- Right half of a 25 g indoor toy helicopter's frame; 500,000 a year. Must survive 2 m falls.
- Datum: mast axis at floor; x forward, z up, y outward from the joint plane. Points are (x, z), mm.
- Mast bushes: grooves 2.8 dia × 1.1 at z 23.8 and 42.7; the lower lifts 0.37 N. The mast's foot rests at z 15.
- Gears: 22 dia, z 16.5–22.4.
- Motor: 7 dia × 16, x −12, from z 24.3.
- Motor leads: two, 0.55 dia, at y 2.1 and 2.8; down at x −17, then forward below the gears to the board's underside.
- Boom: 3 dia at z 33.6; eye 2 thick, hole 3.1, at (−25.8, 32.4).
- Board: 0.8 thick, underside z 13.9; ear x 12.4–15.6, to y 5.4.
- Cell: on a 15° slope falling forward from (5, 27).
- Left half: 1.2 screws at (−5, 34), (−20.8, 36.9), (14.3, 17.9); 1.1 holes at (−6.5, 43), (27.4, 18.7). Its loose 1 mm pin, x −12.6, y −3.7, ends at z 13.95.
- Side plate: inner face y 8.4, but 7.4 at the eye; 1.2 screws there and at (14, 22); 1.15 hole at (−21.4, 30.4).
- Canopy: 2.0 hole at (0.9, 37.4), inner face y 14.

Everything has to be held on the joint plane, so I make the half an open ABS tray, injection moulded and drawn sideways, with 1.0 mm walls and 1° draft. It is 5.2 mm deep, much less than the gears' 11 mm radius, so they pass through a window in the wall.

Shelves 1 mm thick enter the bush grooves and take the lift. Two more ribs with half-round seats cradle the motor, and a thicker rib forms the step under the mast. A slot in the wall takes the board's ear.

Outside, a 3 mm post reaches y 13.5 and ends in a 1.8 mm peg for the canopy. Shorter posts carry the side plate. The screws cut their own thread in 0.95 mm holes.

Two 1.0 mm dowels line the halves up. A 1.8 mm wide tongue on the floor reaches under the left half's loose pin and shuts it in. Vents and slots let air past the motor.

CAD program (FreeCAD, mm):

```python
"""Frame right, drawn in the brief's (x, z): the program's y is the brief's z, and its z is the brief's y, outward from the joint plane."""

import math
import FreeCAD as App
import Part
from FreeCAD import Vector

TUBE_D = 2.0
STEP_Z = 15.0
STEP_HOLE_D = 1.4  # room in the step for the gate's scar on the lower gear's foot
BUSH_WAIST = 2.8
BUSH_Z = (23.8, 42.7)
MODULE = 0.3
PINION_TEETH = 8
GEAR_TEETH = 72
MOTOR_X = -MODULE * (PINION_TEETH + GEAR_TEETH) / 2
IDLER_TO_MAST, IDLER_TO_MOTOR = 13.12, 3.71
IDLER_X = (IDLER_TO_MAST**2 + MOTOR_X**2 - IDLER_TO_MOTOR**2) / (2 * MOTOR_X)
IDLER_Y = math.sqrt(IDLER_TO_MAST**2 - IDLER_X**2)
IDLER_Z = 15.9
IDLER_FOOT = 0.2
IDLER_SEAT_Z = IDLER_Z - IDLER_FOOT - 0.15
PIN_D, PIN_Z, PIN_TONGUE_W = 1.0, 13.95, 1.8  # ISO 2338
MOTOR_D = 7
MOTOR_L = 16
MOTOR_Z = 24.3
WALL, DRAFT, PLAY = 1.0, 1, 0.1  # the thinnest wall that ABS fills here; the play of a moulded fit
FRAME_HALF_W, FLOOR_Z, ROOF_Z, MOTOR_ROOF_Z, FRONT_X = 5.2, 12.8, 45.3, 42.0, 17.0
TRAY_TOP, TRAY_SLOPE, TRAY_DECK, BUMPER_H = (5, 27), 15, (7.0, 24.8), 4.0  # the deck from and to, down the slope; a bumper stands at its end
FOOT_X, FOOT_Z, FOOT_T, FOOT_HALF_W = 37.5, 12.85, 1.2, 3.0
TRAY_WEB = [(FRONT_X, 15.9), (22, 16.7), (33, 16.7), (FOOT_X, 15.4), (FOOT_X, TRAY_TOP[1] - (FOOT_X - TRAY_TOP[0]) * math.tan(math.radians(TRAY_SLOPE)))]
TRAY_WINDOW = [(17.6, 17.8), (24.6, 18.5), (24.6, 19.9), (17.6, 21.8)]
REAR_BOSS, REAR_R, FRONT_POST, LOCATING_PEG, REST_POST = (-25.8, 32.4), 4.2, (14.0, 22.0), (-21.4, 30.4), (-14.5, 14.4)
FRAME_OUTLINE = [(5, ROOF_Z), (-7.8, ROOF_Z), (-10, 43.5), (-10, MOTOR_ROOF_Z), (-17, MOTOR_ROOF_Z), (-24.5, 36.6), (-30, 36.6), (-30, 28.2), (-20, 28.2),
                 (-18.6, 26.5), (-18.6, FLOOR_Z), (FRONT_X, FLOOR_Z), *TRAY_WEB, TRAY_TOP]
FRAME_SCREWS = [(-5, 34), (-20.8, 36.9), (14.3, 17.9)]
FRAME_DOWELS, DOWEL_D = [(-6.5, 43), (27.4, 18.7)], 1.0
FRAME_WINDOWS = [(-16.0, 11.2, IDLER_SEAT_Z, 23.1), (-2.6, 3.6, 28.6, 35.2), (-6.8, -1.6, 36.6, 40.4)]  # x from, to, z from, to
RIGHT_VENT = (-14.4, -8.0, 33.0, 36.0)  # the same; it lets the downwash cross the motor
LEAD_WAY, LEAD_WAY_HALF_W, BRIDGE_X, STEP_HALF_L = (-10.5, 4.4), 3.3, (-7.5, -5.5), 2.0  # an opening in the floor for the motor's leads
AIR_WAYS = [(-7.6, -3.2, 22.8, 24.8), (-19.0, -17.0, 15.0, 22.8), (-25.6, -20.6, 27.8, 29.6)]  # x from, to, z from, to: gaps in deck and rim for the motor's cooling air
FRAME_SLOTS = [(-11.5, 30.0, 8.6, 1.4), (-13.2, 27.6, 4.6, 1.2), (-19.2, 32.8, 2.8, 2.4)]
RIB_T, CRADLE_Z, MOTOR_STOP_X, LEAD_X = 1.0, (26.2, 36.8), (-11.2, -9.2), -16.95
PEG, PEG_D, PEG_OUT, PEG_POST_D, PEG_POST_OUT = (0.9, 37.4), 1.8, 16.8, 3.0, 13.5
PILOT_D = 0.95
BOSS_D = 3.0
PLATE_OUT = 9.3
PLATE_T = 0.9
REAR_SEAT = 8.3
BOOM_D = 3.0
BOOM_Z = 33.6
PADDLE_T = 2.0
PADDLE_HOLE = 3.1
BOARD_Z = FLOOR_Z + WALL + 0.1
BOARD_T = 0.8
BOARD_X = (2.6, 34.2)
EAR_X = (12.4, 15.6)
UP = Vector(0, 0, 1)


def polar(r, degrees):
    return r * math.cos(math.radians(degrees)), r * math.sin(math.radians(degrees))


def rectangle(x0, x1, z0, z1):
    return [(x0, z0), (x1, z0), (x1, z1), (x0, z1)]


def outline(points, radius=0, inset=0, up=0):
    """The edges of an anticlockwise polygon whose convex corners are rounded by radius, or by {corner's number: radius}, then moved inward by inset."""
    radii = radius if isinstance(radius, dict) else dict.fromkeys(range(len(points)), radius)
    spots = [Vector(x, y, up) for x, y in points]
    corners = []
    for k, spot in enumerate(spots):
        before = UP.cross(spot - spots[k - 1]).normalize()
        after = UP.cross(spots[(k + 1) % len(spots)] - spot).normalize()
        mitre = (before + after) * (1 / (1 + before.dot(after)))
        r = radii.get(k, 0)
        if r:
            centre = spot + mitre * r
            middle = (before + after).normalize()
            corners.append([centre - way * (r - inset) for way in (before, middle, after)])
        else:
            corners.append([spot + mitre * inset])
    edges = []
    for k, corner in enumerate(corners):
        edges.append(Part.makeLine(corners[k - 1][-1], corner[0]))
        if len(corner) == 3:
            edges.append(Part.Arc(*corner).toShape())
    return edges


def prism(points, depth, taper, radius=0, inset=0):
    """A drafted block from z = 0 up, with flat sides and conical corners."""
    low = outline(points, radius, inset)
    high = outline(points, radius, inset + depth * math.tan(math.radians(taper)), depth)
    faces = [Part.Face(Part.Wire(low)), Part.Face(Part.Wire(high))]
    for a, b in zip(low, high):
        a0, a1 = [v.Point for v in a.Vertexes]
        b0, b1 = [v.Point for v in b.Vertexes]
        if isinstance(a.Curve, Part.Circle):
            faces.append(Part.makeLine(a0, b0).revolve(a.Curve.Center, UP, math.degrees(a.LastParameter - a.FirstParameter)))
        else:
            faces.append(Part.Face(Part.makePolygon([a0, a1, b1, b0, a0])))
    return Part.Solid(Part.Shell(faces))


def window(points, radius):
    """A straight opening through the frame half's wall."""
    return Part.Face(Part.Wire(outline(points, radius, up=FRAME_HALF_W - WALL))).extrude(UP * WALL)


def slot(x, z, long, high):
    """A round-ended opening through the frame half's wall."""
    r, up = high / 2, FRAME_HALF_W - WALL
    x0, x1 = x - long / 2 + r, x + long / 2 - r
    a, b, c, d = Vector(x0, z - r, up), Vector(x1, z - r, up), Vector(x1, z + r, up), Vector(x0, z + r, up)
    edges = [Part.makeLine(a, b), Part.Arc(b, Vector(x1 + r, z, up), c).toShape(),
             Part.makeLine(c, d), Part.Arc(d, Vector(x0 - r, z, up), a).toShape()]
    return Part.Face(Part.Wire(edges)).extrude(UP * WALL)


def rod(a, b, d, d_end=None):
    """A round bar or a cone from a to b."""
    start = Vector(*a)
    way = Vector(*b) - start
    if d_end:
        return Part.makeCone(d / 2, d_end / 2, way.Length, start, way)
    return Part.makeCylinder(d / 2, way.Length, start, way)


def post(at, z0, z1, d):
    """A drafted boss or hole along z that is d across at z0."""
    return rod((*at, z0), (*at, z1), d, d - 2 * abs(z1 - z0) * math.tan(math.radians(DRAFT)))


def rib(x0, x1, z, t=RIB_T):
    """A shelf that stands on the inside of a frame half's wall, t thick at its free edge."""
    depth = FRAME_HALF_W - WALL / 2
    more = depth * math.tan(math.radians(DRAFT / 2))
    points = rectangle(x0, x1, z - t / 2, z + t / 2)
    return Part.makeLoft([Part.Wire(outline(points)), Part.Wire(outline(points, inset=-more, up=depth))], True, True)


def on_tray(along, above=0):
    """The (x, z) of a point so far down the tray's slope, and so far above it."""
    down, up = polar(along, -TRAY_SLOPE), polar(above, 90 - TRAY_SLOPE)
    return TRAY_TOP[0] + down[0] + up[0], TRAY_TOP[1] + down[1] + up[1]


def frame_shell(inset, depth):
    """The drafted outside of a frame half, or the room in it."""
    return prism(FRAME_OUTLINE, depth, DRAFT, {0: 1.5, 1: 1.5, 4: 2, 6: REAR_R - 0.1, 7: REAR_R - 0.1, 10: 1.4}, inset)


def pin_tongue():
    """A strip of the right half's floor that reaches under the idler's pin."""
    half_w = PIN_TONGUE_W / 2
    strip = rectangle(IDLER_X - half_w, IDLER_X + half_w, FLOOR_Z, PIN_Z)
    return prism(strip, IDLER_Y + PIN_D / 2, DRAFT * 0.6).mirror(Vector(0, 0, 0), UP)


inner, root = FRAME_HALF_W - WALL, FRAME_HALF_W - WALL / 2
half = frame_shell(0, FRAME_HALF_W).cut(frame_shell(WALL, inner))

# Under the canopy the rim is left off, but for the cell's tray
start, end = TRAY_DECK
round_deck = [on_tray(end + 0.1, 1), on_tray(end + 0.1, -WALL - 0.3), on_tray(start, -WALL - 0.3), on_tray(start, 1)]
half = half.cut(prism([(BOARD_X[0] + 1.6, 11), (FOOT_X - WALL, 11), (FOOT_X - WALL, 20), *round_deck, (10, 41.2), (3, 41.2)], inner, DRAFT)).removeSplitter()
bumper = [on_tray(end - FOOT_T, -0.5), on_tray(end, -0.5), on_tray(end, BUMPER_H), on_tray(end - FOOT_T, BUMPER_H)]
foot = rectangle(FOOT_X - FOOT_T, FOOT_X, FOOT_Z, TRAY_WEB[2][1])
half = half.fuse([prism(points, FOOT_HALF_W, DRAFT / 2) for points in (bumper, foot)]).removeSplitter()

# Deck, upper bearing shelf, the mast's step, lip that holds the board down, and the bridge that keeps the leads off the gears
half = half.fuse([rib(-18.2, 3.6, BUSH_Z[0]), rib(-3.2, 4.6, BUSH_Z[1]), rib(-STEP_HALF_L, STEP_HALF_L, STEP_Z - 0.9, 1.8),
                  rib(1.2, BOARD_X[0] + 0.8, BOARD_Z + BOARD_T + PLAY + WALL / 2, WALL), rib(*BRIDGE_X, STEP_Z - 0.9, 1.8)]).removeSplitter()
# The motor's cradle, and the stop above its end cap
half = half.fuse([rib(MOTOR_X - 4.5, MOTOR_X + 4.5, z) for z in CRADLE_Z] + [rib(*MOTOR_STOP_X, MOTOR_Z + MOTOR_L + PLAY + RIB_T / 2)]).removeSplitter()
half = half.fuse([post(at, root, 0, PILOT_D + 2 * WALL + 0.15) for at in FRAME_SCREWS] + [post(at, root, 0, DOWEL_D + 1) for at in FRAME_DOWELS]).removeSplitter()
half = half.fuse([post(REAR_BOSS, root, PADDLE_T / 2 + 0.03, PADDLE_HOLE + 1), post(REAR_BOSS, root, 0, PADDLE_HOLE + 0.05)]).removeSplitter()

# Outside: posts for the canopy and the side plate
half = half.fuse([post(PEG, root, PEG_POST_OUT, PEG_POST_D), post(PEG, PEG_POST_OUT, PEG_OUT - 0.4, PEG_D),
                  rod((*PEG, PEG_OUT - 0.4), (*PEG, PEG_OUT), PEG_D - 0.1, PEG_D - 0.7)]).removeSplitter()
half = half.fuse([post(REAR_BOSS, root, REAR_SEAT - PLATE_T, BOSS_D + 0.2), post(FRONT_POST, root, PLATE_OUT - PLATE_T, BOSS_D)]).removeSplitter()
half = half.fuse([post(at, root, PLATE_OUT - PLATE_T, 2.2) for at in (LOCATING_PEG, REST_POST)]
                 + [post(LOCATING_PEG, PLATE_OUT - PLATE_T, PLATE_OUT - 0.2, DOWEL_D)]).removeSplitter()

openings = [window(rectangle(*sides), 0.6) for sides in (*FRAME_WINDOWS, RIGHT_VENT)] + [window(TRAY_WINDOW, 0.6)]
openings += [slot(*sizes) for sizes in FRAME_SLOTS]
ear_w = EAR_X[1] - EAR_X[0] + 3 * PLAY
openings.append(Part.makeBox(ear_w, BOARD_T + 2 * PLAY, WALL, Vector(sum(EAR_X) / 2 - ear_w / 2, BOARD_Z - 0.03, inner)))
half = half.cut(openings)

# Half-round seats on the parting: mast, bushes, motor, its shaft and boom; and the hole in the mast's step
half = half.cut([rod((0, ROOF_Z - 1.2, 0), (0, ROOF_Z + 1, 0), TUBE_D + 0.5), rod((MOTOR_X, MOTOR_Z + 0.2, 0), (MOTOR_X, MOTOR_Z + MOTOR_L - 1, 0), MOTOR_D + 0.04),
                 rod((MOTOR_X, MOTOR_Z - 2, 0), (MOTOR_X, MOTOR_Z + 0.2, 0), 2.4), rod((-31, BOOM_Z, 0), (-28, BOOM_Z, 0), BOOM_D),
                 *(rod((0, z - 1, 0), (0, z + 1, 0), BUSH_WAIST) for z in BUSH_Z), rod((0, FLOOR_Z, 0), (0, STEP_Z + 0.5, 0), STEP_HOLE_D)])
half = half.cut(Part.makeBox(LEAD_WAY[1] - LEAD_WAY[0], 2 * (BOARD_Z - FLOOR_Z), 2 * LEAD_WAY_HALF_W,
                             Vector(LEAD_WAY[0], 2 * FLOOR_Z - BOARD_Z, -LEAD_WAY_HALF_W)))
for sides in AIR_WAYS:
    half = half.cut(prism(rectangle(*sides), inner - PLAY, DRAFT))
half = half.cut(Part.makeBox(1, 2, 2 * LEAD_WAY_HALF_W, Vector(LEAD_X - 0.5, MOTOR_Z - 1.6, -LEAD_WAY_HALF_W)))
roof_mid = MOTOR_ROOF_Z - WALL / 2
half = half.cut([rod((x, roof_mid - 0.7, 0), (x, roof_mid + 0.7, 0), 1.6) for x in (MOTOR_X - 0.2, MOTOR_X - 2.8)])
half = half.cut([rod((*at, 0), (*at, PLATE_OUT), PILOT_D) for at in (REAR_BOSS, FRONT_POST)])
half = half.cut([rod((*at, 0), (*at, FRAME_HALF_W), PILOT_D) for at in FRAME_SCREWS])

half = half.fuse(pin_tongue()).removeSplitter()
half = half.fuse([rod((*at, 0), (*at, -1.3), DOWEL_D) for at in FRAME_DOWELS]
                 + [rod((*at, -1.3), (*at, -1.6), DOWEL_D, DOWEL_D - 0.4) for at in FRAME_DOWELS]).removeSplitter()

result = half
Part.show(result)
```
